The front edge of a quadcopter's floor plate hits the ground first in most crashes. Design what protects it.

Datum: midway between the two front screws, on the plate's underside; x sideways, y forward. The plate is 2.5 mm thick. Its front edge is symmetric, with corners (x, y, radius) at (0, 4.9, 2), (±8.4, 1.2, 2.2), (±10.8, 3.7, 2) and (±16.2, 3.7, 3.5), and its sides run straight back from there.

M3 x 8 screws at (±12.5, 0) come from below into standoffs on top of the plate. They may hold this part too, but need at least 3.5 mm of thread. Their heads are 1.65 mm high, and the ground is 5 mm below the plate. Yearly volume 3,000.

A soft shoe does this: TPU, injection moulded, with a 1.6 mm wall round the plate's front edge and a 1.5 mm floor beneath it. The wall rises 0.5 mm above the plate's top face, so the metal edge stays behind the plastic.

The floor's thickness comes from the screws. An M3 x 8 passes 1.5 mm of floor and 2.5 mm of plate and keeps 4 mm of thread. Its head then hangs 3.15 mm below the plate, 1.85 mm off the ground.

The shoe ends 5 mm behind the screws at the sides and only 1.5 mm behind their line in the middle, which saves material. Its inside follows the plate's outline, notches included, so it can't shift sideways. The price is that the heads bear on TPU, which creeps, so these two screws need checking now and then.

CAD program (build123d, mm):

```python
"""Chin bumper. The brief's datum lies at (0, -65, 5) here, and forward is -y."""

from build123d import *

BOTTOM_T = 2.5
BOTTOM_Z = 5
M3_CLEAR = 3.2
NOSE_POST = (12.5, -65)
BODY_HALF = 16.2
CHIN_WALL, CHIN_FLOOR, CHIN_BACK = 1.6, 1.5, -60


def outline(points):
    """A flat shape from its corners (x, y) or (x, y, radius)."""
    if sum(a[0] * b[1] - a[1] * b[0] for a, b in zip(points, points[1:] + points[:1])) < 0:
        points = points[::-1]
    with BuildSketch() as shape:
        Polygon(*[p[:2] for p in points], align=None)
        for x, y, *radius in points:
            if radius and radius[0]:
                fillet(shape.vertices().sort_by_distance((x, y, 0))[0], radius[0])
    return shape.sketch


def both_sides(half):
    """The corners of a shape that is symmetric about x = 0, from those of its +x half."""
    return half + [(-p[0], *p[1:]) for p in half[::-1] if p[0]]


def pair(x, y):
    return [(x, y), (-x, y)]


NOSE = [(0, -69.9, 2), (8.4, -66.2, 2.2), (10.8, -68.7, 2), (BODY_HALF, -68.7, 3.5)]

nose = outline(both_sides(NOSE + [(BODY_HALF, -50)]))
with BuildPart() as chin:
    with BuildSketch(Plane.XY.offset(BOTTOM_Z - CHIN_FLOOR)):
        add(nose)
        offset(amount=CHIN_WALL)
        add(outline(both_sides([(0, -80), (25, -80), (25, CHIN_BACK), (9, CHIN_BACK), (0, -63.5)])), mode=Mode.INTERSECT)
    extrude(amount=CHIN_FLOOR + BOTTOM_T + 0.5)
    extrude(Pos(0, 0, BOTTOM_Z) * nose, 5, mode=Mode.SUBTRACT)
    with Locations(*pair(*NOSE_POST)):
        Hole(M3_CLEAR / 2)

result = chin.part
```
